- Drives a gantry or its carriage along a straight rack.
- Rack: module 2, 20° pressure angle, teeth 20 mm wide. Datum: the rack's lower face.
- The shaft stands upright, its axis 20 mm from the rack's pitch line. It is 16 mm thick and starts level with the datum. A spacer ring 26 mm across closes it off 39 mm up.
- Its key is 5 x 5 x 25 mm, centred 19 mm up.
- Peak tooth force 2,019 N, in both directions, at up to 200 mm/s. A spring holds the teeth in mesh.
- Nothing else stops the part from sliding down the shaft.
- Abrasive dust, little grease.
- 360 a year.

A 20 mm pitch radius at module 2 means 20 teeth. The toothed part is 22 mm long, so it covers the 20 mm rack with 1 mm over at each side.

At 2,019 N, tooth bending is about 2,019 / (20 x 2 x 0.32) = 158 MPa. C45 carries that, and its teeth can be induction hardened against the dust. The blank is turned, hobbed and broached, and the bore is ground after hardening.

A hub continues to 40 mm, where the spacer ring meets it. Its 34 mm diameter stays under the 35 mm tooth root, so the hob runs out freely. An M6 set screw in the hub, a quarter turn from the key, stops the pinion from sliding down.

The key passes on 40 N m, or 5 kN at the shaft's surface. On 20 mm of straight key that stands 2 mm into the hub, that is 126 MPa.

CAD program (CadQuery, mm):

```python
"""Pinion. Its toothed end lies on z = 0, 1 mm under the rack's lower face."""

import math
import cadquery as cq

LEAD_IN = 0.5
MODULE, PINION_TEETH, BACKLASH, PRESSURE_ANGLE = 2, 20, 0.15, 20
TOOTH = math.pi * MODULE
PINION_R = MODULE * PINION_TEETH / 2
PINION_FACE, PINION_L, PINION_HUB, PINION_BORE = 22, 40, 34, 16
PINION_SET_Z = 31
KEY = 5
KEYWAY_TO = 10.3


def gear_outline():
    """Involute teeth, the first on +x."""
    angle = math.radians(PRESSURE_ANGLE)
    base, root, tip = PINION_R * math.cos(angle), PINION_R - 1.25 * MODULE, PINION_R + MODULE

    def flank(r):
        roll = math.acos(min(base / r, 1))
        return (TOOTH / 2 - BACKLASH) / (2 * PINION_R) + math.tan(angle) - angle - math.tan(roll) + roll

    def point(r, a):
        return (r * math.cos(a), r * math.sin(a))

    step, radii = 2 * math.pi / PINION_TEETH, [base + (tip - base) * (k / 4) ** 1.5 for k in range(5)]
    toe, foot = root + 0.6, flank(base) + 0.035
    gear = cq.Workplane("XY").moveTo(*point(root, -foot))
    for a in (k * step for k in range(PINION_TEETH)):
        gear = (
            gear.threePointArc(point(toe, a - flank(base) - 0.006), point(base, a - flank(base)))
            .spline([point(r, a - flank(r)) for r in radii[1:]], includeCurrent=True)
            .threePointArc(point(tip, a), point(tip, a + flank(tip)))
            .spline([point(r, a + flank(r)) for r in radii[-2::-1]], includeCurrent=True)
            .threePointArc(point(toe, a + flank(base) + 0.006), point(root, a + foot))
            .threePointArc(point(root, a + step / 2), point(root, a + step - foot))
        )
    return gear.close()


keyway = cq.Workplane("XY").box(KEYWAY_TO, KEY, PINION_L, centered=(False, True, False))
set_screw = cq.Workplane("XZ", origin=(0, 0, PINION_SET_Z)).circle(6 / 2).extrude(-PINION_HUB / 2)

pinion = (
    gear_outline()
    .extrude(PINION_FACE)
    .faces(">Z")
    .workplane()
    .circle(PINION_HUB / 2)
    .extrude(PINION_L - PINION_FACE)
    .faces(">Z")
    .workplane()
    .cskHole(PINION_BORE, PINION_BORE + 2 * LEAD_IN, 90)
    .cut(keyway)
    .cut(set_screw)
)

result = pinion
```
